This sleeve keeps the gas in round a solenoid plunger, with the coil outside it.

Datum: valve axis and the body's top face. The body has a 17 mm chamber, an O-ring in a recess 21 mm across, and M3 threads at ±9.2 mm both ways. Two flat springs, 16.97 mm across, hold the plunger. The upper one ends at 13.2 mm; its rim must be held down, but its arms reach 14.8 mm diameter. The plunger is 13.5 mm across and needs 0.25 mm of air all round. Its 15 mm brim must stop at 15.0 mm up, without sticking magnetically.

Outside, a steel ring of 15.1 mm bore stands at 16 mm and passes flux to the plunger. A fixed pole with a 13.97 mm spigot closes the top at 32.4 mm. An M10 nut on it, tightened to 2 N·m, clamps the coil down.

Proof pressure is 0.6 MPa, in rooms at -10 to 60 °C. Stay within 16.5 mm of the axis. 4,000 a year.

Flux has to cross this wall, so it must be thin, and non-magnetic so that it does not short the plunger's circuit. I turn it from 316L with a 14 mm bore and a 0.5 mm wall.

Hoop stress at proof is 0.6 × 14 ÷ (2 × 0.5) = 8.4 MPa. The coil nut stretches the tube harder: 2,000 N·mm ÷ (0.2 × 10 mm) = 1,000 N over 22.8 mm² is 44 MPa. 316L carries both.

Below the tube, a 20 mm hub supports the steel ring and holds the springs in a 17 mm bore. A ledge at 13.2 mm, open to 15.6 mm, presses on the spring's rim and clears both arms and brim. The next step, at 15.0 mm, narrows to 14 mm and stops the brim; being non-magnetic, it cannot hold it.

The 32 mm flange is 3 mm thick and flat below, closing metal to metal over the O-ring. Its four M3 heads clear the hub by about 0.3 mm. The pole is welded to the tube's end, which needs no further seal.

The model, in build123d:

```python
"""Valve guide."""

from build123d import *

CLEAR = {3: 3.4, 4: 4.5}
SPACER_L = 4
WAVE_H = 1
LIFT = 0.6
CHAMBER_D = 17
CHAMBER_H = 4
LEAF_T = 0.1
LEAF_SPAN = 12
LEAF_Z = WAVE_H + SPACER_L - CHAMBER_H
PLUNGER_Z = LEAF_Z + LEAF_SPAN + 2 * LEAF_T
GUIDE_BORE = 14
GUIDE_D = 15
CUP_L = 1.4
GUIDE_FLANGE_D, GUIDE_FLANGE_T, HUB_D, HUB_TOP = 32, 3, 20, 16
GUIDE_SCREWS = [(x, y) for x in (-9.2, 9.2) for y in (-9.2, 9.2)]
PLUNGER_L = 16.8
BRIM_D = 15
BRIM_TOP = 1.2
STOP_Z, STOP_D = PLUNGER_Z + BRIM_TOP + LIFT, BRIM_D + 0.6
POLE_Z = PLUNGER_Z + PLUNGER_L + CUP_L
GUIDE_TOP = POLE_Z + 1


def half_section(*corners):
    """Half section of a round piece, from (diameter, z) corners."""
    with BuildSketch(Plane.XZ) as section:
        with BuildLine():
            Polyline([(d / 2, z) for d, z in corners], close=True)
        make_face()
    return section.sketch


GUIDE_TUBE = [(GUIDE_D, GUIDE_TOP), (GUIDE_D, HUB_TOP), (HUB_D, HUB_TOP), (HUB_D, GUIDE_FLANGE_T), (GUIDE_FLANGE_D, GUIDE_FLANGE_T)]
GUIDE_STOP = [(CHAMBER_D + 0.4, 0), (CHAMBER_D, 0.3), (CHAMBER_D, PLUNGER_Z), (STOP_D, PLUNGER_Z), (STOP_D, STOP_Z), (GUIDE_BORE, STOP_Z)]

with BuildPart() as guide:
    revolve(half_section((GUIDE_BORE, GUIDE_TOP), *GUIDE_TUBE, (GUIDE_FLANGE_D, 0), *GUIDE_STOP))
    with Locations(GUIDE_SCREWS):
        Hole(CLEAR[3] / 2)

result = guide.part
```
